This piece carries a robot's whole head, about 7 kg, on its turning neck. Take the neck axis as datum, x to the left, y to the rear.

Below sits the neck shaft's steel flange, 50 mm across. It has a 25 mm spigot 3 mm high, four M5 screws on a 38 mm circle at 45° to x and y, and a 5 mm pin at x = −19 that takes the torque, 14 N m at the peak. The pin must fit without play.

The head's shells hang from four M4-size screws at x = ±120, y = ±134. The face screen's bracket, of 2 mm sheet, stands on top with three M4 screws at y = −126 and x = −58, 0 and 58. It goes on after this piece is fixed, and nobody should have to hold nuts below. Inside, the shells leave 510 mm across and 370 from front to rear. Dry indoor use, 37 a year.

Everything meets this piece on two parallel faces, so it is a flat plate, laser-cut from 4 mm 6061. It measures 270 × 292 mm, which leaves 12 mm or more outside the shells' screws.

The 25 mm hole is reamed to centre on the spigot, with a chamfer to start it. The pin's hole is reamed together with the shaft, since a hole cut separately would leave play. At the peak it bears 14/0.019 = 737 N, or 737/(5 × 4) = 37 MPa on the hole's wall, which 6061-T6 carries easily.

The bracket's three holes are tapped M4 in the plate itself, so no nuts are needed. The other screws pass through clearance holes.

Two windows of 70 × 170 mm take out about 250 g. Between them stays a band 86 mm wide, which joins the neck to the front and rear edges.

CAD program (OpenSCAD, mm):

```openscad
// Head plate.

$fn = 96;
eps = 0.01;

HEAD_ROWS = [[1080, 274, 197, 85], [1120, 273.4, 195, 85]];
SHOULDER_Z = 1012;
CLEAR_4 = 4.5;
CLEAR_5 = 5.5;
LEAD_IN = 0.5;

HOUSING_T = 36;
HOUSING_FOOT = 78;
FLANGE_Z = 37;
FLANGE_HOLES_D = 38;
SPIGOT_D = 25;
DOWEL_D = 5;  // through the flange: it carries the torque from the gear wheel to what the shaft turns
DOWEL_R = 19;
PLATE_T = 4;
ROOF_Z = SHOULDER_Z + HOUSING_FOOT;
ROOF_TOP = ROOF_Z + PLATE_T;
SCREEN = [340, 262, 32];
FACE_BEZEL_T = 8;
GLASS_T = 2;
CARRIER_T = 2;
HEAD_LUG_X = 120;
HEAD_LUG_BOLT = 134;
HEAD_PLATE_Z = ROOF_TOP + HOUSING_T + FLANGE_Z;
HEAD_PLATE_TOP = HEAD_PLATE_Z + PLATE_T;

HEAD_LEAN = (HEAD_ROWS[0][2] - HEAD_ROWS[1][2]) / (HEAD_ROWS[1][0] - HEAD_ROWS[0][0]);

// Half the depth of the head at height z.
function head_half_depth(z) = HEAD_ROWS[0][2] - HEAD_LEAN * (z - HEAD_ROWS[0][0]);

// Where the middle of a screen carrier's web lies at height z.
function carrier_y(back, z) =
    -head_half_depth(z) + (back + CARRIER_T / 2) * sqrt(1 + HEAD_LEAN * HEAD_LEAN);

FACE_SCREEN_FRONT = FACE_BEZEL_T + GLASS_T + 1;
FACE_WEB_Y = carrier_y(FACE_SCREEN_FRONT + SCREEN[2], HEAD_PLATE_TOP + CARRIER_T / 2);
CARRIER_HEAD_BOLTS = [for (x = [-58, 0, 58]) [x, round(FACE_WEB_Y) + 22]];

// Rounded rectangle, centred.
module window(width, height, corner) {
    offset(r = corner)
        square([width - 2 * corner, height - 2 * corner], center = true);
}

// The chamfer on the mouth of a bore.
module lead_in(d) {
    translate([0, 0, -eps])
        cylinder(r1 = d / 2 + LEAD_IN + eps, r2 = d / 2 - LEAD_IN, h = 2 * LEAD_IN + eps);
}

module plate_profile() {
    difference() {
        window(2 * HEAD_LUG_X + 30, 292, 12);

        for (side = [1, -1])
            translate([side * 78, 0])
                window(70, 170, 20);

        circle(d = SPIGOT_D);

        for (k = [0 : 3])
            rotate(45 + 90 * k)
                translate([FLANGE_HOLES_D / 2, 0])
                    circle(d = CLEAR_5);

        translate([-DOWEL_R, 0])
            circle(d = DOWEL_D);

        for (i = [1, -1], j = [1, -1])
            translate([i * HEAD_LUG_X, j * HEAD_LUG_BOLT])
                circle(d = CLEAR_4);

        for (spot = CARRIER_HEAD_BOLTS)
            translate(spot)
                circle(d = 4);
    }
}

difference() {
    linear_extrude(PLATE_T)
        plate_profile();
    lead_in(SPIGOT_D);
}
```
